Closes the outer face of one arm of a drone's camera fork, over a motor or an angle sensor.

- Datum: the tilt axis, on the arm's flat outer face. The arm is 60 wide with a round end of radius 30 about the axis. A drum that turns with the arm covers it from 73 below the axis.
- Motor windings, 46 across, stand 2.5 out of the face. In the other arm, a cable 3 thick loops out to 3.5.
- Cables come up a pocket in the arm, 20 wide, from a sealed plug whose top is 68 below the axis.
- M3 threads in the arm: 21 to each side, 24 and 50 below the axis.
- A soft foam gasket, 2 thick when free, must be squeezed by about a third all round.
- 20 is free outward before the hood that it turns under.
- Rain in an 80 km/h airstream, −20 to +40 °C. 120 a year.

The cover must keep rain out with only four screws, all below the axis, so its round end has none near it. It has to be stiff and seat on hard stops.

I print it in PA12, 7 thick. That lets the recess, gasket groove and screw seats be made together, and 120 a year don't pay for a mould. A recess 51 across and 5 deep clears windings and cable and leaves a floor of 2. It runs on down over the cable pocket, 20 wide.

The groove is 1.35 deep, so the 2 mm foam is squeezed by about 32%. An outer rim just under 1 wide and a pad round each screw stay at full height. They land on the arm and set the squeeze, however hard the screws are pulled.

Screw heads sink into 6.2 mm seats with 3 left under them. The lower edge stops 0.3 short of the drum, and the outer edges are rounded by 4.

The model, in build123d:

```python
"""Arm cover. Z runs outward along the tilt axis, and -Y points to the drum. The origin lies 85 inside the arm's outer face, so the cover seats at z = 85."""

from build123d import *

CLEAR = {2.5: 2.9, 3: 3.4, 4: 4.5, 5: 5.5, 6: 6.6}  # clearance holes
TILT_Z = 115
TILT_MOTOR = (50, 35, 26, 8)
DRUM_Z = (9, 42)
ARM_X = (63, 85)
ARM_R = 30
ARM_POCKET = (20, 15)
ARM_COVER = 7
ARM_SCREWS = [(-21, -50), (21, -50), (-21, -24), (21, -24)]
ARM_GASKET = (2, 1.35)
ARM_PLUG = (40, 47)
MIDDLE = [(0, 0)]
LOW = (Align.CENTER, Align.CENTER, Align.MIN)
CUT = Mode.SUBTRACT
Z = Vector(0, 0, 1)


def rod(d, z0, z1, places=((0, 0),), mode=Mode.ADD, on=Plane.XY):
    with Locations(*[on.location * Pos(x, y, min(z0, z1)) for x, y in places]):
        Cylinder(d / 2, abs(z1 - z0), align=LOW, mode=mode)


def bore(d, z0, z1, places=((0, 0),), on=Plane.XY):
    rod(d, z0, z1, places, CUT, on)


def block(xs, ys, zs, mode=Mode.ADD):
    with Locations((sum(xs) / 2, sum(ys) / 2, sum(zs) / 2)):
        Box(abs(xs[1] - xs[0]), abs(ys[1] - ys[0]), abs(zs[1] - zs[0]), mode=mode)


def holes(d, places):
    with Locations(*places):
        Circle(d / 2, mode=CUT)


def patch(xs, ys, r=0, mode=Mode.ADD):
    with Locations((sum(xs) / 2, sum(ys) / 2)):
        size = abs(xs[1] - xs[0]), abs(ys[1] - ys[0])
        RectangleRounded(*size, r, mode=mode) if r else Rectangle(*size, mode=mode)


def arm_outline(foot):
    with BuildSketch() as outline:
        Circle(ARM_R)
        patch((-ARM_R, ARM_R), (foot - TILT_Z, 0))
    return outline.sketch


def arm_gasket_outline(grow=0.0):
    with BuildSketch() as outline:
        add(arm_outline(DRUM_Z[1] + 0.3))
        offset(amount=grow - 1.2, kind=Kind.INTERSECTION)
        holes(TILT_MOTOR[0] + 1.4 - 2 * grow, MIDDLE)
        patch((grow - ARM_POCKET[0] / 2 - 0.2, ARM_POCKET[0] / 2 + 0.2 - grow), (ARM_PLUG[1] + grow - 0.2 - TILT_Z, 0), mode=CUT)
        holes(7.4 - 2 * grow, ARM_SCREWS)
    return outline.sketch


x0, x1 = ARM_X[1], ARM_X[1] + ARM_COVER
with BuildPart() as cover:
    extrude(arm_outline(DRUM_Z[1] + 0.3).moved(Pos(0, 0, x0)), ARM_COVER, dir=Z)
    fillet(cover.edges().group_by(Axis.Z)[-1], 4)
    bore(TILT_MOTOR[0] + 1, x0, x1 - 2)
    block((-ARM_POCKET[0] / 2, ARM_POCKET[0] / 2), (ARM_PLUG[1] - TILT_Z, 0), (x0, x1 - 2), CUT)
    extrude(arm_gasket_outline(0.25).moved(Pos(0, 0, x0)), ARM_GASKET[1], dir=Z, mode=CUT)
    bore(CLEAR[3], x0, x1, ARM_SCREWS)
    bore(6.2, x0 + 3, x1, ARM_SCREWS)

result = cover.part
```
